This is the grip and shank of a round doorknob at the end of a balanced swinging arm, where every gram needs 3.4 g of counterweight, so it may weigh 60 g at most. Distances are outward from the door's surface: a plastic bearing of about 16.1 mm bore runs from 4 to 15 mm, an 8 mm square spindle ends at 24 mm, a spring part takes the shank's end in a socket of 16.5 mm bore, from its floor at −1.5 mm to 3.5 mm, and a separate cap, 51 mm across with a press-in spigot of 48.09 mm and 3 mm length, closes the front from 65.5 mm. The hand needs 25 mm of room behind the grip, rests on it with 10 N and turns it against 0.67 N m; ten a year are needed, with the look of a metal knob.

Mass governs the shape. A solid aluminium knob would weigh about 0.17 kg; hollowed, this one weighs about 48 g. It is turned from 6061 bar in two chuckings, broached square and chrome-plated, with journal and bores masked.

The bowl is 51 mm across with a 1.5 mm wall and a 48 mm bore for the cap's spigot. Its back starts at 43 mm, which leaves 28 mm for the fingers.

The neck is 28 mm across and bored to 23 mm, but stays solid up to 25 mm. That solid part holds the 8.1 mm square, which takes the turning load, and an M4 thread 20 mm out for a set screw on to the spindle.

The journal is 16 mm across and runs from −1 mm to 15.2 mm. The neck's shoulder there stops 0.2 mm short of the bearing, so the knob turns freely but cannot be pushed in.

The part in OpenSCAD (millimetres):

```openscad
// Knob body. Shank, neck and bowl in one, hollow and of plated aluminium, to spare counterweight on the arm.

$fn = 96;

EDGE = 0.5;  // lead-in chamfer
SLIP = 0.1;
ROSE_H = 14;
ROSE_FLANGE_T = 1;
JOURNAL_D = 16;
SPINDLE = 8;
NECK_D = 28;
NECK_BORE = 23;
NECK_SOLID = 25;
KNOB_SCREW_Z = 20;
KNOB_SCREW_D = 4;
KNOB_D = 51;
KNOB_BACK = 43;
KNOB_OUT = 68;
KNOB_T = 1.5;
KNOB_CORNER = 8;
KNOB_RIM = 2.5;
NECK_FILLET = 2;
LIP_EDGE = 0.3;
eps = 0.01;

BUSH_TOP = ROSE_H + ROSE_FLANGE_T;
SHANK_FOOT = -1;
SQUARE = SPINDLE + SLIP;
KNOB_LIP = KNOB_OUT - KNOB_RIM;
KNOB_BORE = KNOB_D - 2 * KNOB_T;
NECK_FOOT = BUSH_TOP + 2 * SLIP;

// Points on an arc about c, from angle a0 to a1.
function arc(c, r, a0, a1, n = 24) =
    [for (i = [0:n]) let (a = a0 + (a1 - a0) * i / n) c + r * [cos(a), sin(a)]];

// The turned section as (radius, z) corners: up the outside, then down the inside.
module half_section() {
    corner = [KNOB_D / 2 - KNOB_CORNER, KNOB_BACK + KNOB_CORNER];
    polygon(concat(
        [
            [0, SHANK_FOOT],
            [JOURNAL_D / 2 - EDGE, SHANK_FOOT],
            [JOURNAL_D / 2, SHANK_FOOT + EDGE],
            [JOURNAL_D / 2, NECK_FOOT],
            [NECK_D / 2 - EDGE, NECK_FOOT],
            [NECK_D / 2, NECK_FOOT + EDGE]
        ],
        arc([NECK_D / 2 + NECK_FILLET, KNOB_BACK - NECK_FILLET], NECK_FILLET, 180, 90),
        arc(corner, KNOB_CORNER, 270, 360),
        [
            [KNOB_D / 2, KNOB_LIP],
            [KNOB_BORE / 2 + LIP_EDGE, KNOB_LIP],
            [KNOB_BORE / 2, KNOB_LIP - LIP_EDGE]
        ],
        arc(corner, KNOB_CORNER - KNOB_T, 0, -90),
        [
            [NECK_BORE / 2, KNOB_BACK + KNOB_T],
            [NECK_BORE / 2, NECK_SOLID],
            [0, NECK_SOLID]
        ]
    ));
}

module knob() {
    difference() {
        rotate_extrude() half_section();
        cube([SQUARE, SQUARE, 2 * KNOB_BACK], center = true);
        translate([0, 0, KNOB_SCREW_Z])
            rotate([90, 0, 0])
                cylinder(d = KNOB_SCREW_D, h = NECK_D / 2 + eps);
    }
}

knob();
```
